A fan at the back of a finned pump blows about 48 m³/h through a two-part hood. This is the front half: it leads the air round the fins and lets it out at the front.

Origin on the pump's axis, z from its foot. The halves meet at y 28. There the rear half is 292 mm wide, from z 90.5 to 256.5, with 3 mm walls and a skin of 146 mm radius about (0, 28). Its two tongues, 16 mm wide and long, reach forward at x ±118 with their undersides at z 93.5 and M4 threads at y 20.

The fins are 212 mm across. Their top collar, at z 252, has M5 threads on a 100 mm radius, straight ahead and 45° to each side. The neck above is 176 mm across, the base below 206 mm. The half goes on from the front. Up to 70 °C near the neck; 1,500 a year.

A large, light, curved shell in these numbers suits injection moulding, and ABS stands the warmth near the neck.

The shell continues the rear half's curve with 3 mm walls. Straight ahead it comes within 9 mm of the fins, so the air is squeezed against them before it leaves. The outlets are one upright slot, 9.5 × 109 mm, and four narrow ones, 4.5 × 49 mm, together about 19 cm².

The mould opens along y. Roof and floor lean in by 0.5° for draft, the slots are cut the same way, and the openings for neck and base run out to the seam. So there are no undercuts, and the half slides on from the front.

Three pads under the roof rest on the collar. The screw holes, 6 mm above and 4.5 mm below, lie across the mould's movement and are drilled afterwards, which saves slides in the tool.

CAD program (build123d, mm):

```python
"""Front shroud. The origin is the middle of the hood's underside at the seam: (0, 28, 90.5) from the pump's axis and foot."""

import math
from build123d import *

FLIP = Rot(180, 0, 0)
PLAY = 0.02
LEAD = 0.5  # the openings for neck and base widen by this much a side towards the seam
BASE_H = 94
SLOT_PCR = 100
COLLAR_TOP = 158
SHROUD_SCREW_ANGLES = (45, 90, 135)  # and the same on the front half
SHROUD_R, SHROUD_H, SHROUD_Y, SHROUD_Z, SHROUD_EDGE, WALL, DRAFT = 146, 166, 28, 90.5, 12, 3, 0.5
NECK_HOLE_R, BASE_HOLE_R = 91, 107
VENTS_Z, VENTS_L, VENT_W, SIDE_VENT_L, SIDE_VENT_W, SIDE_VENT_X = 99.5, 109, 9.5, 49, 4.5, 11
LAP_X, LAP_W, LAP_L, LAP_T = 118, 16, 16, 4.2  # tongues of the rear half
FAN_Y, FAN_Z, GRILLE_W, GRILLE_PITCH, GRILLE_SLOTS = 134, 95, 5, 8, 11
LEAD_HOLE, LEAD_HOLE_D = (72, 97), 12  # passes the fan's plug
FAN_T = 25
FAN_P = 82.5
FAN_BORE = 88.2


def polar(r, angle):
    return r * math.cos(math.radians(angle)), r * math.sin(math.radians(angle))


COLLAR_HOLES = [polar(SLOT_PCR, side * angle) for side in (-1, 1) for angle in SHROUD_SCREW_ANGLES]


def drum(inset, side):
    """The solid front (side -1) or rear (side 1) half of the shroud, inset from its skin; both ends lean in for draft."""
    slope = SHROUD_R * math.tan(math.radians(DRAFT))
    with BuildPart() as body:
        with BuildSketch() as plan:
            Circle(SHROUD_R - inset)
            if side > 0:
                split(bisect_by=Plane.XZ.offset(inset - FAN_Y))
                fillet(plan.vertices().group_by(Axis.Y)[-1], 30 - inset)
            split(bisect_by=Plane((0, 0, 0), z_dir=(0, side, 0)))
        extrude(amount=SHROUD_H)
        with BuildSketch(Plane.YZ):
            Polygon((0, inset), (side * SHROUD_R * 2, inset + 2 * slope), (side * SHROUD_R * 2, SHROUD_H - inset - 2 * slope), (0, SHROUD_H - inset), align=None)
        extrude(amount=SHROUD_R + 1, both=True, mode=Mode.INTERSECT)
        fillet([e for e in body.edges() if abs(e.center().Y) > 1 and abs(e.center().Z - SHROUD_H / 2) > 1], SHROUD_EDGE - inset)
    return body.part


ROOF_HOLES = [(x, y - SHROUD_Y) for x, y in COLLAR_HOLES]
LAP_HOLES = [(side * LAP_X, -LAP_L / 2) for side in (-1, 1)]
LAP_Z, PAD_Z = WALL + PLAY, BASE_H + COLLAR_TOP - SHROUD_Z + PLAY
FAN_AT = Pos(0, FAN_Y - WALL - FAN_T, FAN_Z) * Rot(-90, 0, 0) * Rot(0, 0, 180)
FAN_HOLES = [(x * FAN_P / 2, y * FAN_P / 2) for x in (-1, 1) for y in (-1, 1)]


def draft_at(y):
    return abs(y) * math.tan(math.radians(DRAFT))


def shroud_shell(side):
    """A hollow half with the three pads on which it is screwed to the housing's collar."""
    with BuildPart() as room:
        add(drum(WALL, side))
        for x, y in (p for p in ROOF_HOLES if p[1] * side > 0):
            with BuildSketch(Plane.XZ.offset(6 * side - y)), Locations((x, PAD_Z + draft_at(6) + WALL / 2)):
                Rectangle(10, WALL)
            extrude(amount=-side * SHROUD_R, taper=-DRAFT, mode=Mode.SUBTRACT)
    with BuildPart() as shell:
        add(drum(0, side))
        add(room.part, mode=Mode.SUBTRACT)
        for r, z in ((BASE_HOLE_R, 0), (NECK_HOLE_R, SHROUD_H - SHROUD_EDGE)):
            with BuildSketch(Plane.XY.offset(z)):
                with Locations((0, -SHROUD_Y)):
                    Circle(r)
                if side < 0:
                    Polygon((-r, -SHROUD_Y), (r, -SHROUD_Y), (r + LEAD, 0), (-r - LEAD, 0), align=None)
            extrude(amount=SHROUD_EDGE, mode=Mode.SUBTRACT)
    return shell.part


def shroud_holes(side):
    """Place and diameter of each hole that is drilled after moulding."""
    holes = [(Pos(x, y, SHROUD_H - draft_at(y)), 6) for x, y in ROOF_HOLES if y * side > 0]
    below = [(p, 4.5) for p in LAP_HOLES] if side < 0 else [(p, 5) for p in LAP_HOLES] + [(LEAD_HOLE, LEAD_HOLE_D)]
    return holes + [(Pos(x, y, draft_at(y)) * FLIP, d) for (x, y), d in below]


def front_moulding():
    with BuildPart() as shroud:
        add(shroud_shell(-1))
        with BuildSketch(Plane.XZ), Locations((0, VENTS_Z)):
            RectangleRounded(VENT_W, VENTS_L, 2)
            with GridLocations(2 * SIDE_VENT_X, VENTS_L - SIDE_VENT_L, 2, 2):
                SlotOverall(SIDE_VENT_L, SIDE_VENT_W, rotation=90)
        extrude(amount=SHROUD_R + 1, mode=Mode.SUBTRACT)
    return shroud.part


def lap_channels():
    """The floor steps up behind each tongue, so that the wall stays even."""
    with BuildPart() as channels:
        with BuildSketch(Plane.XZ), GridLocations(2 * LAP_X, 0, 2, 1):
            Rectangle(LAP_W - 2 * WALL, 2 * LAP_Z)
        extrude(amount=-SHROUD_R, taper=-DRAFT)
    return channels.part


def rear_moulding():
    with BuildPart() as steps:
        with BuildSketch(Plane.XZ), GridLocations(2 * LAP_X, 0, 2, 1):
            Rectangle(LAP_W, 2 * (LAP_Z + LAP_T))
        extrude(amount=-SHROUD_R, taper=-DRAFT)
        add(drum(1, 1), mode=Mode.INTERSECT)
    with BuildPart() as shroud:
        add(shroud_shell(1))
        add(steps.part)
        add(lap_channels(), mode=Mode.SUBTRACT)
        with BuildSketch(Plane.XZ), Locations((0, LAP_Z + LAP_T / 2)), GridLocations(2 * LAP_X, 0, 2, 1):
            Rectangle(LAP_W, LAP_T)
        extrude(amount=LAP_L, taper=DRAFT)
        with BuildSketch(FAN_AT):
            for k in range(GRILLE_SLOTS):
                x = (k - GRILLE_SLOTS // 2) * GRILLE_PITCH
                with Locations((x, 0)):
                    SlotOverall(math.sqrt(FAN_BORE ** 2 - 4 * x ** 2), GRILLE_W, rotation=90)
            with Locations(FAN_HOLES):
                Circle(4.5 / 2)
        extrude(amount=FAN_T + WALL, mode=Mode.SUBTRACT)
    return shroud.part


side = -1

with BuildPart() as shroud:
    add(front_moulding() if side < 0 else rear_moulding())
    for place, d in shroud_holes(side):
        with Locations(place):
            Hole(d / 2, SHROUD_EDGE)

result = shroud.part
```
